This housing holds a servo motor's wound stator, carries off its heat and joins the front and rear of the frame; 6,000 are needed a year. The stack is 95 mm long and 132.25 ± 0.055 mm across, starts 3.5 mm behind the front joint face, has a 4 mm key at 95°, and passes on 61 N m and 200 W at up to 120 °C. The joint faces lie 101 mm apart, each against a neighbour with a 138 H7 register 4.5 mm deep and a 3 mm dowel 73 mm below the axis; eight M6 bolts pass at (±28, ±70.5) and (±70.5, ±28) mm, a ribbed plug socket with an 8.8 mm shank enters the front at 76 mm radius and 59° with its leads running on to the rear, and a 10 mm hex key must pass along each corner, 58.3 mm from both centre planes, all within 155 mm square.

Bolt ways, lead duct, key groove and corner channels all run from end to end, so one extruded section in 6063 forms them, and sawing gives the length.

The seat is bored to 132 H7, which makes the stack 0.155 to 0.305 mm too large for it. At 120 °C aluminium outgrows steel by 11 × 10⁻⁶ × 100 × 132 = 0.145 mm, so even the loosest pair still grips. Behind the seat the bore stays at 129 mm, and this shoulder stops the stack.

Shrinking the stack in stretches the housing. The 137.96 mm pilots, the joint faces and the dowel holes are therefore finished only afterwards, true to the stator's bore.

The corner channels begin 52 mm from the centre planes with a 7 mm root radius. That leaves 6.1 mm round the key's axis, and the key needs 5.8. Only one of the eight 9 mm ducts takes leads; the others save about 0.12 kg.

The model, in CadQuery:

```python
"""Stator housing."""

from math import atan2, cos, hypot, radians, sin, tan
import cadquery as cq

HALF = 77.5  # half the frame's width, and the height of the shaft
LEAD = 0.5  # lead-in chamfers
SLIP = 0.04
CLEAR = {3: 3.4, 4: 4.5, 5: 5.5, 6: 7}  # ISO 273 clearance holes
DRILL_POINT = 140
CROWN_FROM = 30
HOUSING_SECTION = (HALF, 76, 52, 4.5, 7)
HOUSING_L = 101
PILOT_D = 138
PILOT_L = 4
TIE_U = 28
TIE_V = 70.5
TIES = [(a * u, b * v) for u, v in ((TIE_U, TIE_V), (TIE_V, TIE_U)) for a in (1, -1) for b in (1, -1)]
DOWEL_AT = (0, -73)
DOWEL_D = 3
DOWEL_DEPTH = 6
STATOR_D = 132
STACK_FROM = 3.5
STACK_L = 95
SHOULDER_D = 129
STATOR_KEY_W = 4
STATOR_KEY_ANGLE = 95
STATOR_KEY_PLAY = 0.2
DUCT_R, DUCT_ANGLE, DUCT_D = 76, 59, 9
SOCKET_RIB_W, SOCKET_RIB_H, SOCKET_RIB_R, SOCKET_RIB_PLAY = 2.5, 1.2, 0.4, 0.3  # a groove in its duct clocks the socket to the plug's flat
PILOT_R = (PILOT_D - SLIP) / 2
SWING_R = 99  # beyond the housing's corners
LENGTH = HOUSING_L + 2 * PILOT_L  # over both pilots


def polar(radius, angle):
    return radius * cos(radians(angle)), radius * sin(radians(angle))


def hole_circle(diameter, count, start=0):
    return [polar(diameter / 2, start + k * 360 / count) for k in range(count)]


DUCTS = hole_circle(2 * DUCT_R, 4, DUCT_ANGLE) + hole_circle(2 * DUCT_R, 4, -DUCT_ANGLE)


def front():
    """A workplane on the front pilot's face."""
    return cq.Workplane("XY", origin=(0, 0, PILOT_L))


def turned(points):
    """A contour of (radius, z) revolved about the axis."""
    return cq.Workplane("XZ").polyline(points).close().revolve(360, (0, 0, 0), (0, 1, 0))


def drill_tip(diameter):
    return diameter / 2 / tan(radians(DRILL_POINT / 2))


def blind_hole(diameter, depth, drill, drilled):
    """A tapped or reamed hole below z = 0, with what its drill leaves beyond it."""
    return turned([(0, 1), (diameter / 2, 1), (diameter / 2, -depth), (drill / 2, -depth), (drill / 2, -drilled),
                   (0, -drilled - drill_tip(drill))])


def dowel_hole():
    return blind_hole(DOWEL_D, DOWEL_DEPTH, DOWEL_D - 0.2, DOWEL_DEPTH + 1)


def crowned_square(half, corner):
    """A square whose sides are flat in the middle and fall away to the corners."""
    run, fall = corner - CROWN_FROM, half - corner
    radius = hypot(run, fall) ** 2 / (2 * fall)
    angle = atan2(fall, run)
    u, v = CROWN_FROM + radius * sin(angle), half - radius * (1 - cos(angle))  # halfway along the arc
    return (
        front()
        .moveTo(CROWN_FROM, half)
        .threePointArc((u, v), (corner, corner))
        .threePointArc((v, u), (half, CROWN_FROM))
        .lineTo(half, -CROWN_FROM)
        .threePointArc((v, -u), (corner, -corner))
        .threePointArc((u, -v), (CROWN_FROM, -half))
        .lineTo(-CROWN_FROM, -half)
        .threePointArc((-u, -v), (-corner, -corner))
        .threePointArc((-v, -u), (-half, -CROWN_FROM))
        .lineTo(-half, CROWN_FROM)
        .threePointArc((-v, u), (-corner, corner))
        .threePointArc((-u, v), (-CROWN_FROM, half))
        .close()
    )


def frame(half, corner, arm, tip_r, root_r):
    """The frame's outline, extruded: a crowned square with a channel in each corner."""
    channels = (
        front()
        .rarray(2 * arm + half, 2 * arm + half, 2, 2)
        .rect(half, half)
        .extrude(-LENGTH)
        .edges("|Z")
        .fillet(root_r)
    )

    def at_tip(edge):
        near, far = sorted((abs(edge.Center().x), abs(edge.Center().y)))
        return abs(near - arm) < 0.01 and far > corner

    return crowned_square(half, corner).extrude(-LENGTH).cut(channels).edges("|Z").filter(at_tip).fillet(tip_r)


def stator_key(play=0):
    return (
        front()
        .moveTo(STATOR_D / 2, 0)
        .rect(STATOR_KEY_W + play, STATOR_KEY_W + play)
        .extrude(-LENGTH)
        .edges("|Z")
        .fillet(0.3 + play)
        .rotate((0, 0, 0), (0, 0, 1), STATOR_KEY_ANGLE)
    )


def socket_rib(duct, play=0):
    return (
        front()
        .moveTo(duct[0] + DUCT_D / 2, duct[1])
        .rect(2 * SOCKET_RIB_H + play, SOCKET_RIB_W + play)
        .extrude(-LENGTH)
        .edges("|Z")
        .fillet(SOCKET_RIB_R + play / 2)
    )


# The extruded section, with ways for the tie bolts and ducts for the brake leads
housing = (
    frame(*HOUSING_SECTION)
    .cut(front().circle(SHOULDER_D / 2).extrude(-LENGTH))
    .cut(stator_key(STATOR_KEY_PLAY))
    .cut(front().pushPoints(TIES).circle(CLEAR[6] / 2).extrude(-LENGTH))
    .cut(front().pushPoints(DUCTS).circle(DUCT_D / 2).extrude(-LENGTH))
    .cut(socket_rib(DUCTS[0], SOCKET_RIB_PLAY))
)

# A pilot at each end
around_pilot = turned([
    (PILOT_R - LEAD, PILOT_L),
    (PILOT_R, PILOT_L - LEAD),
    (PILOT_R, 0),
    (SWING_R, 0),
    (SWING_R, PILOT_L + 3),
    (PILOT_R - LEAD, PILOT_L + 3),
])
housing = housing.cut(around_pilot)
housing = housing.cut(around_pilot.rotate((0, 0, 0), (1, 0, 0), 180).translate((0, 0, -HOUSING_L)))

# The stator's seat
housing = housing.cut(turned([
    (0, PILOT_L),
    (STATOR_D / 2 + LEAD, PILOT_L),
    (STATOR_D / 2, PILOT_L - 2),
    (STATOR_D / 2, -STACK_FROM - STACK_L),
    (0, -STACK_FROM - STACK_L),
]))

dowel = dowel_hole()
housing = housing.cut(dowel.translate((*DOWEL_AT, 0)))
housing = housing.cut(dowel.rotate((0, 0, 0), (1, 0, 0), 180).translate((*DOWEL_AT, -HOUSING_L)))

result = housing
```
